A robot follows a pallet with a sprung feeler. This arm carries the feeler's wheels and turns a steering sensor.

Datum: the arm's vertical pivot; heights from the floor.
- Pivot: a steel hub, 36 across.
- Wheel rocker: its pin stands on the arm at height 69, 263 outboard and 182 forward, held by an M8 screw from below. An 8 mm stop pin stands 254 outboard, 138 forward.
- In between, the arm passes over a wheel guard (top at 206, outer edge 103 outboard) and under a hood edge at 224.
- Toothed sector: lies at height 219 with screws 42 and 74 from the pivot, on a line pointing forward and 15 degrees inboard.
- Two round stops, 40 across, stand 92 from the pivot, 31 degrees either side of that line. They must allow 10 degrees of swing each way.
- Spring post: at height 219, 73 outboard.
- Loads: 5.7 kg at the outer end, 60 N from the pallet, 1.5 kN knocks at a stop.
- 200 a year.

The arm must fit between guard and hood, then drop 150 mm to run under the wheels. A single blank of 10 mm S235, laser-cut and bent twice, does this without a welded crank.

The upper part lies between 209 and 219 mm, 3 mm above the guard and 5 mm below the hood's edge. At mid-swing the crank drops 14 mm outside the guard. The lower part is 36 to 40 mm wide and curves forward to the rocker, with its top at 69 mm. The 5.7 kg bends the upper part beside the hub with about 21 N/mm².

The steering lever belongs to the same blank, so its angle to the arm can't shift. Its width follows from the stops: 92 x sin 21° - 20 = 13 mm on either side of the line, so 26 mm. It meets a stop 86 mm from the pivot, so a 1.5 kN knock bends it 25 mm from the pivot with 1,500 x 61 / (10 x 26² / 6) = 81 N/mm².

The hub's hole is 36.2 mm, for welding. Threads, countersinks and the stop pin's hole follow after that.

The model, in CadQuery:

```python
"""Feeler arm. Steering lever, crank and curved outer arm in one blank.

The pivot stands at x = 112, y = 14; +x points outboard, -y forward, and z = 0 is the floor.
"""

import math
import cadquery as cq
from cadquery.selectors import NearestToPointSelector as Nearest


def sin(angle):
    return math.sin(math.radians(angle))


def cos(angle):
    return math.cos(math.radians(angle))


def polar(radius, angle, about=(0, 0)):
    return (about[0] + radius * cos(angle), about[1] + radius * sin(angle))


CLEAR = {3: 3.4, 4: 4.5, 5: 5.5, 6: 6.6, 8: 9, 10: 11}
PIN_FIT = 0.03
PIVOT = (112, 14)
ARM_T, ARM_BEND, ARM_WIDE, ARM_TOP, ARM_LOW, CRANK_X = 10, 12, 40, 219, 59, 239
ARM_KNEE = (344, -45)
ROCKER_AT = (375, -168)
TOE = 11
ROCKER_STOP = 45
ROCKER_PIN_D = 8
HUB_D = 36
LEVER_ANGLE = 255
LEVER_WIDE = 26
LEVER_END = 100
SECTOR_SCREWS = (42, 74)
ARM_POST = (185, PIVOT[1])


def level(z):
    return cq.Workplane("XY", origin=(0, 0, z))


def drill(part, z, spots, d, depth):
    return part.copyWorkplane(level(z)).pushPoints(spots).hole(d, depth)


def sink(part, z, spot, size, depth):
    """Holes for ISO 10642 countersunk screws."""
    underside = cq.Workplane(cq.Plane((*spot, z), (1, 0, 0), (0, 0, -1)))
    return (
        part.copyWorkplane(underside)
        .pushPoints([(0, 0)])
        .cskHole(CLEAR[size], 2 * 1.12 * size, 90, depth)
    )


# x runs along the steering lever
LEVER = cq.Workplane("XY", origin=(*PIVOT, ARM_LOW - 1)).transformed(rotate=(0, 0, LEVER_ANGLE))
ROCKER_PIN = polar(ROCKER_STOP, 90 + TOE, ROCKER_AT)

top, low, x = ARM_TOP - ARM_T, ARM_LOW + ARM_T, CRANK_X - ARM_T
front, back, half, foot = PIVOT[1] - ARM_WIDE / 2, PIVOT[1] + ARM_WIDE / 2, ARM_WIDE / 2, CRANK_X + ARM_BEND + 4

# The bent sheet, seen from the front
sheet = (
    cq.Workplane("XZ")
    .polyline([
        (0, ARM_TOP), (CRANK_X, ARM_TOP), (CRANK_X, low), (420, low),
        (420, ARM_LOW), (x, ARM_LOW), (x, top), (0, top),
    ])
    .close()
    .extrude(250, both=True)
    .edges("|Y")
    .edges(Nearest((CRANK_X, 0, ARM_TOP)) + Nearest((x, 0, ARM_LOW)))
    .fillet(ARM_BEND + ARM_T)
    .edges("|Y")
    .edges(Nearest((x, 0, top)) + Nearest((CRANK_X, 0, low)))
    .fillet(ARM_BEND)
)

# The outline in plan
knee, end = cq.Vector(*ARM_KNEE), cq.Vector(*ROCKER_AT)
across, square = cq.Vector(*polar(half, 40)), cq.Vector(*polar(half, 14))
plan = (
    level(ARM_LOW - 1)
    .polyline([
        (PIVOT[0], front), (foot, front), knee - across, end - square,
        end + square, knee + across, (foot + 6, back), (PIVOT[0], back),
    ])
    .close()
    .extrude(ARM_TOP)
    .edges("|Z")
    .edges(Nearest((knee - across).toTuple()) + Nearest((knee + across).toTuple()))
    .fillet(80)
)
for spot in (PIVOT, ROCKER_AT):
    plan = plan.union(level(ARM_LOW - 1).center(*spot).circle(HUB_D / 2 + 7).extrude(ARM_TOP))
plan = plan.union(LEVER.box(LEVER_END, LEVER_WIDE, ARM_TOP, centered=(False, True, False)))

arm = sheet.intersect(plan)
arm = drill(arm, ARM_TOP, [PIVOT], HUB_D + 0.2, ARM_T)
arm = drill(arm, ARM_TOP, [polar(r, LEVER_ANGLE, PIVOT) for r in SECTOR_SCREWS], 6, ARM_T)
arm = drill(arm, ARM_LOW + ARM_T, [ROCKER_PIN], ROCKER_PIN_D - PIN_FIT, ARM_T)
arm = sink(arm, ARM_TOP - ARM_T, ARM_POST, 6, ARM_T)
arm = sink(arm, ARM_LOW, ROCKER_AT, 8, ARM_T)

result = arm
```
